To make a toy robot's launcher read as a gun, a dummy sight with an open front end is wanted on top of its forearm, in a colour of its own without paint. Measured forward from the elbow axis, the forearm is round and grows from 19.2 mm radius at 24 mm to 20.8 mm at 41 mm, where a sleeve of 22.3 mm radius begins; a 3.1 mm hole points straight up at 29 mm, on the seam of the forearm's two screwed shells, of which only the outer one may be cemented to the sight, and the upper arm sweeps everything less than 16 mm forward. Children will pull at it and drop the toy, 60,000 are made a year, and the mould may have two side slides at most.

I mould the sight in blue ABS as one tapered tube, 30 mm long. It starts 18 mm forward, clear of the upper arm, and tilts up by 14°, so its 8 mm head rises over the sleeve.

The open end is a blind bore, 17 mm deep and 3.3 mm wide at the mouth. It also leaves about 2.3 mm of wall round the top and sides of a head that would otherwise be solid and sink. Below, the sleeve's edge cuts the wall to 0.65 mm at 41 mm forward, and the forearm leaves 0.8 mm under the bore's blind end at 31 mm; at each place it is under 1 mm for less than 2 mm of length, and rests on the sleeve or the forearm there. The bore needs one slide and the hollowed underside a second; the rest is parted on the middle plane.

A pull at the head tries to peel the sight off, so the tube lies against forearm and sleeve over its whole length: its underside is 3 to 6 mm wide, but runs out to nothing in the last 1.5 mm at the open end, and follows them with 0.05 mm for cement. The 3 mm web drawn from 24 to 39 mm forward is buried in the tube, adds no hold and can be left out. Cement goes on the outer shell only, so that the forearm can be opened, and that leaves about 50 mm² of it. The 90 N pull of toy tests would be 1.8 MPa if it spread evenly, but it peaks at the head, so the first mouldings must be pulled. A 3 mm peg in the hole places the sight and takes sideways knocks.

The part in OpenSCAD (millimetres):

```openscad
// Sight. It has z along its tube and y downward; its origin is the middle of the tube's rear end, 18.5 forward of the elbow axis and 19 above it.

$fn = 96;

CEMENT = 0.05;
LAUNCHER = [[4, 15.2], [24, 19.3, 60], [41, 20.8], [70.4, 20.9, 0.6]];  // forward, radius, rounding
SLEEVE = [41, 22.3];  // forward, radius: the fluted sleeve on the barrel
FRONT_U = 71;
SIGHT = [[0, 0], [1.8, 0], [3, 15], [3.2, 17], [4, 18], [4, 30, 0.6], [0, 30]];  // radius, length, rounding
SIGHT_FOOT = [18.5, 19];
SIGHT_TILT = 14;
SIGHT_PEG_U = 29;
BORE_D = 3.6;
BORE_FLOOR = 13;
BORE_END = 38;

function unit(v) = v / norm(v);

// The arc of radius r in the corner p between a and b.
function arc(a, p, b, r, steps = 16) =
    let (u = unit(a - p), v = unit(b - p),
         half = acos(u * v) / 2,
         inward = unit(u + v),
         centre = p + inward * r / sin(half),
         middle = atan2(-inward.y, -inward.x),
         sweep = sign(u.y * v.x - u.x * v.y) * (90 - half))
    [for (i = [0 : steps])
        let (t = middle + sweep * (2 * i / steps - 1))
        centre + r * [cos(t), sin(t)]];

// The closed outline through corners [x, y] or [x, y, radius].
module outline(points) {
    n = len(points);
    spots = [for (p = points) [p[0], p[1]]];
    polygon([for (k = [0 : n - 1])
        each is_undef(points[k][2])
            ? [spots[k]]
            : arc(spots[(k + n - 1) % n], spots[k], spots[(k + 1) % n], points[k][2])]);
}

// The outline [forward, radius] of a forearm, grown by gap, closed and turned about x.
module barrel(profile, gap = 0) {
    rotate([0, 90, 0])
        rotate_extrude($fn = 360)
            intersection() {
                offset(delta = gap)
                    outline([
                        [0, profile[0][0]],
                        for (p = profile) [p[1], p[0], p[2]],
                        [0, profile[len(profile) - 1][0]]
                    ]);
                square(99);
            }
}

// From the forearm's frame, x forward and y up, to the sight's.
module from_forearm() {
    rotate(a = 180, v = [1, 0, 1])
        rotate([0, 0, -SIGHT_TILT])
            translate([-SIGHT_FOOT.x, -SIGHT_FOOT.y, 0])
                children();
}

module sight_bore() {
    length = BORE_END - BORE_FLOOR;
    translate([0, 0, BORE_FLOOR])
        cylinder(h = length, r1 = BORE_D / 2 - length * tan(1), r2 = BORE_D / 2);
}

module sight() {
    difference() {
        union() {
            rotate_extrude() outline(SIGHT);
            // web between the tube and the launcher
            from_forearm()
                translate([0, 0, -1.5])
                    linear_extrude(height = 3)
                        polygon([[24, 17], [39, 17], [39, 22.5], [24, 20]]);
        }
        from_forearm() {
            barrel(LAUNCHER, CEMENT);
            translate([SLEEVE[0] - CEMENT, 0, 0])
                rotate([0, 90, 0])
                    cylinder(h = FRONT_U - SLEEVE[0] + CEMENT, r = SLEEVE[1] + CEMENT, $fn = 360);
        }
        sight_bore();
    }
    // peg into the launcher
    from_forearm()
        translate([SIGHT_PEG_U, 17.5, 0])
            rotate([-90, 0, 0])
                cylinder(h = 3, d = 3, $fn = 98);
}

sight();
```
